The hollow mast of a glass-lifting robot needs its top closed against rain and site dirt. The mast is a steel box tube, 82.55 x 152.4 mm with a 7.94 mm wall and 11.9 mm outer corner radii, cut 20° off square so that its end measures 82.55 x 162.2 mm. A boom swings close over it and leaves 10 mm of height above the end face. The closure carries no working load and stays on for life; 150 are needed a year.

A flat plate is enough, since the part only keeps water and dirt out. I laser-cut it from 4.76 mm S355, which welds readily to the mast and leaves about 5 mm under the boom.

The plate is 76.55 x 156.2 mm, so it stands back 3 mm from the tube's edge all round. That ledge takes a fillet weld on top of the wall, with no bead outside the mast. About 5 mm of wall still lies under the plate, so it needs no locating step. The 9 mm corners follow the tube's corners at nearly the same 3 mm distance, and the weld keeps its width round them. After welding, the cap is powder coated with the chassis.

The part in CadQuery (millimetres):

```python
"""Mast cap."""

import math
import cadquery as cq

T5 = 4.76
MAST_W = 82.55
MAST_D = 152.4
MAST_SLOPE = 20


def cos(a):
    return math.cos(math.radians(a))


cap = (
    cq.Workplane("XY")
    .rect(MAST_W - 6, MAST_D / cos(MAST_SLOPE) - 6)
    .extrude(T5)
    .edges("|Z")
    .fillet(9)
)

result = cap
```
